The harness of a welding robot rises through the hollow column that the robot turns on. Its wires are unsleeved there and twist by 170° each way, thousands of times a week. They must not touch metal edges or screw heads.

Heights count down from the top of the column's cap. The cap has a 34.95 mm bore, 13 mm long. Eight screw heads at 93 to 103 mm leave a circle of 37 mm free. From 103 to 198 mm there is a 36 mm hole, whose lower edge also needs covering. The harness wants at least 26 mm clear. Up to 10 mm may stand above the cap. The part goes in from above and must not slip down. 1,000 a year.

What the wires need is a smooth lining from end to end, so this is a single tube, 206 mm long. It reaches from 7 mm above the cap to 199 mm down, 1 mm past the lower edge of the hole.

Acetal is slippery and doesn't cut insulation. The outside is 35 mm: a light press in the cap, 1 mm of air to the screw heads and 0.5 mm in the lower hole. A 3 mm wall leaves a 29 mm bore. Both ends open out by 2 mm at 45°, where the twisting wires would otherwise rub on a corner.

A groove just above the cap takes a 35 mm circlip, which stops the tube from slipping down; 2 mm of wall remains under it. The piece starts as tube with some stock on the outside. Extruded tube varies by tenths of a millimetre, too much for a press of 0.05 mm, so the lathe turns the outside to 35 mm, faces and flares the ends and cuts the groove.

The part in build123d (millimetres):

```python
"""Cable guide. Here z counts up from the floor under the robot; the top of the column's cap is at z = 283."""

from functools import cache
from build123d import *

SHAFT_FOOT = 111
CABLE_BORE = 36
COLUMN_FLOOR = 180
COLUMN_TOP = 278
COLUMN_BORE = [SHAFT_FOOT, CABLE_BORE, COLUMN_FLOOR, 71, COLUMN_TOP]
COLUMN_CAP = [COLUMN_TOP - 8, COLUMN_BORE[-2] + 0.08, COLUMN_TOP, 80, COLUMN_TOP + 2, 98, COLUMN_TOP + 5]  # keeps weld dust out of the column and off its seal
GUIDE, GUIDE_BORE, GUIDE_FLARE = [84, 35, COLUMN_CAP[-1] + 7], 29, 2  # lines the column for the harness
GUIDE_CORE, GUIDE_GROOVE, GUIDE_CLIP = 33, 1.6, COLUMN_CAP[-1]  # DIN 471; the guide is pushed through the cap as far as this circlip


def outline(points, radius=0):
    face = Face(Wire.make_polygon(points))
    return face.fillet_2d(radius, face.vertices()) if radius else face


def spun(points, radius=0):
    """A section (r, z), revolved about z."""
    return Solid.revolve(Rot(90, 0, 0) * outline(points, radius), 360, Axis.Z)


def guide_bore():
    r = GUIDE_BORE / 2
    return [(r + GUIDE_FLARE, GUIDE[0]), (r, GUIDE[0] + GUIDE_FLARE), (r, GUIDE[-1] - GUIDE_FLARE), (r + GUIDE_FLARE, GUIDE[-1])]


@cache
def make_ring(bore, d, width):
    with BuildPart() as ring:
        with BuildSketch():
            Circle(d / 2)
            Circle(bore / 2, mode=Mode.SUBTRACT)
        extrude(amount=width)
    return ring.part


start, d, end = GUIDE
with BuildPart() as guide:
    add(spun([(d / 2, end), (d / 2, start), *guide_bore()]))
    add(Pos(0, 0, GUIDE_CLIP) * make_ring(GUIDE_CORE, d, GUIDE_GROOVE), mode=Mode.SUBTRACT)

result = guide.part
```
